The supply lead of a prosthetic hand, four loose cores of 1 mm and two of 0.6 mm, climbs through an aluminium wrist base, and its cores slide and bend there as the wrist swings 32° either way. Their passage is a 7 mm hole, 9.5 mm long, with a counterbore 8.5 mm across and 1 mm deep at its lower end. The base is screwed to a steel coupling, whose face lies 0.2 mm below that end and has a 9 mm opening, centred 3.2 mm from the hole's axis. Design the piece that keeps the cores off the metal. It meets sweat but no load, and 200 are needed a year.

The cores rub whenever the wrist moves, so the lining has to be smooth and must not cut insulation. Acetal slides well, ignores sweat and turns cleanly from bar.

The six cores fit in a circle of about 3.2 mm. A 5.4 mm bore lets them shift singly, and still leaves a wall of 0.76 mm inside the 7 mm hole. Both ends of the bore are chamfered 0.2 mm where the cores bend over them.

The outside is 6.92 mm, so the bush slips in by hand. A collar, 8.3 mm across and 0.9 mm thick, lies in the counterbore. It reaches 7.35 mm from the coupling's centre, well past the edge of the opening at 4.5 mm, so the coupling's face traps it and no glue is needed. From the collar's underside to its top the bush is 9.4 mm long, and stays just inside the base; with the nose below the collar it is 12.4 mm.

A plain bush wouldn't keep the cores off the coupling. Its bore reaches 5.9 mm from the coupling's centre, so up to 1.4 mm of the steel face would lie across the lower mouth, and a core that shifts to that side would rub on the opening's edge. The nose therefore reaches 2.8 mm into the opening, and lines its edge with a 0.5 mm wall at 0.1 mm of play. Of the 4 mm between that edge and the far side of the bore, 3.4 mm remain, and the way is over 5 mm wide crosswise, so the cores' 3.2 mm pass. Below the nose they have 3 mm to the coaxial socket, and run toward the middle of the opening, away from the steel.

The nose stands off the bush's axis, so the opening also keeps the bush from turning. It is milled after the turning, with a 2 mm cutter, whose radius may stay in the two corners of the cores' way.

CAD program (CadQuery, mm):

```python
"""Lead bush."""

import cadquery as cq

RUN = 0.04
BASE_Z = (17, 22.5, 25.5)
PILOT = (22, 1)
LEAD_BUSH_D = 7
LEAD_BUSH_BORE = 5.4
LEAD_BUSH_COLLAR = (8.5, 1)
LEAD_BUSH_Y, COAX_D = -3.2, 9  # the bush's place from the coupling's centre, and the coupling's opening
NOSE_L, NOSE_FLOOR, NOSE_WALL, NOSE_PLAY = 3, 0.8, 0.5, 0.1  # the floor joins the nose's wall to the bush, over the steel edge


def turned(points):
    """A round piece from its half section (radius, z)."""
    return cq.Workplane("XZ").polyline(points).close().revolve(360, (0, 0, 0), (0, 1, 0))


def collared_section(bore_d, d, z, collar, at):
    """A tube that slips into a hole d, with a collar that is shut in its counterbore (diameter, depth) from the height at."""
    r, rim, top = (d - 2 * RUN) / 2, collar[0] / 2 - 0.1, at + collar[1] - 0.1
    below = [(r, z[0]), (r, at)] * (at > z[0])
    return [(bore_d / 2 + 0.2, z[0]), *below, (rim, at), (rim, top), (r, top), (r, z[1]), (bore_d / 2 + 0.2, z[1]), (bore_d / 2, z[1] - 0.2), (bore_d / 2, z[0] + 0.2)]


def round_opening(points):
    """A round piece on the axis of the coupling's opening."""
    return turned(points).translate((0, -LEAD_BUSH_Y, 0))


LEAD_BUSH_SECTION = collared_section(LEAD_BUSH_BORE, LEAD_BUSH_D, (-NOSE_L, BASE_Z[2] - BASE_Z[0] + PILOT[1] - 0.1), LEAD_BUSH_COLLAR, 0)

nose_r, lip_r = COAX_D / 2 - NOSE_PLAY, LEAD_BUSH_BORE / 2 + 0.3
way_r, low, high = nose_r - NOSE_WALL, -NOSE_L, NOSE_FLOOR

# it lies between the cores and the steel edge, chamfered 0.2 at both ends
lip = turned([(0, low), (lip_r, low), (lip_r, high), (0, high)]).cut(
    round_opening([(0, low - 1), (way_r + 1.2, low - 1), (way_r, low + 0.2), (way_r, high - 0.2), (way_r + 1.2, high + 1), (0, high + 1)])
)

result = (
    turned(LEAD_BUSH_SECTION)
    .union(lip)
    .cut(round_opening([(nose_r, low - 1), (20, low - 1), (20, 0), (nose_r, 0)]))  # room for the coupling's face
)
```
